- Holds a small flame sensor under the rim of a robot's deck, looking outward. Four a year, all alike.
- Datum: a point on the deck's underside, 5.1 mm inside the rim; x outward, z up.
- Deck: 3 mm acrylic with two 2.4 mm holes at y = ±5.5. A 2.2 mm self-tapping screw, 9.5 long, comes from above.
- Sensor: 5 mm across and 5.3 long, with a flange 5.8 across and 1 thick at its back. Its axis lies at z = -5, and its two legs leave toward the robot's centre.
- It sees 150° wide, so nothing may stand beside its front face.
- Nothing may pass the rim.
- Load: only its own weight and a light pull on the wires.

With a view of 150°, even a shallow recess would cut off the sides. The sensor therefore ends flush with the holder's front, which lies 1.6 mm inside the rim.

The block is 7 mm thick, 17 mm wide and 9.5 mm tall, printed in PA12. Nylon takes a self-tapping screw directly, so no insert is needed. The sensor goes in from behind: a 5.3 mm bore, then a 6.1 mm counterbore 2.7 mm deep, whose step stops the flange at the right depth. A drop of glue holds it.

One screw would let the holder turn and spoil the bearing that the sensor gives. So the second deck hole takes a printed peg, 2.1 mm across and 2.5 mm high, which stays below the deck's upper face. The screw's pilot hole is 1.8 mm and keeps 1.5 mm of wall to the counterbore.

The part in FreeCAD (millimetres):

```python
"""Sensor holder. It hangs under the middle deck; +x looks outward."""

import FreeCAD as App
import Part
from FreeCAD import Vector

SMALL_PILOT = 1.8
BREAK = 0.3  # lead-in on the peg's tip
EYE_DROP = 5
EYE_D = 5
EYE_L = 5.3
EYE_FLANGE_D = 5.8
EYE_FLANGE_T = 1
EYE_PLAY = 0.3
HOLDER_T, HOLDER_W, HOLDER_H, HOLDER_SIDE, PEG_D, PEG_H = 7, 17, 9.5, 5.5, 2.1, 2.5  # a screw at one side, a peg at the other


holder = Part.makeBox(HOLDER_T, HOLDER_W, HOLDER_H, Vector(-HOLDER_T / 2, -HOLDER_W / 2, -HOLDER_H))
holder = holder.makeFillet(2, [e for e in holder.Edges if e.BoundBox.ZLength > HOLDER_H / 2])

peg = Part.makeCylinder(PEG_D / 2, PEG_H, Vector(0, HOLDER_SIDE, 0))
peg = peg.makeChamfer(BREAK, [e for e in peg.Edges if abs(e.CenterOfMass.z - PEG_H) < 1e-3])
holder = holder.fuse(peg).removeSplitter()

pilot = Part.makeCylinder(SMALL_PILOT / 2, HOLDER_H + 2, Vector(0, -HOLDER_SIDE, -HOLDER_H - 1))
eye = Part.makeCylinder((EYE_D + EYE_PLAY) / 2, HOLDER_T + 2, Vector(-HOLDER_T / 2 - 1, 0, -EYE_DROP), Vector(1, 0, 0))
flange = Part.makeCylinder(
    (EYE_FLANGE_D + EYE_PLAY) / 2,
    HOLDER_T - EYE_L + EYE_FLANGE_T + 1,
    Vector(-HOLDER_T / 2 - 1, 0, -EYE_DROP),
    Vector(1, 0, 0),
)
holder = holder.cut(pilot).cut(eye).cut(flange)

result = holder
Part.show(result)
```
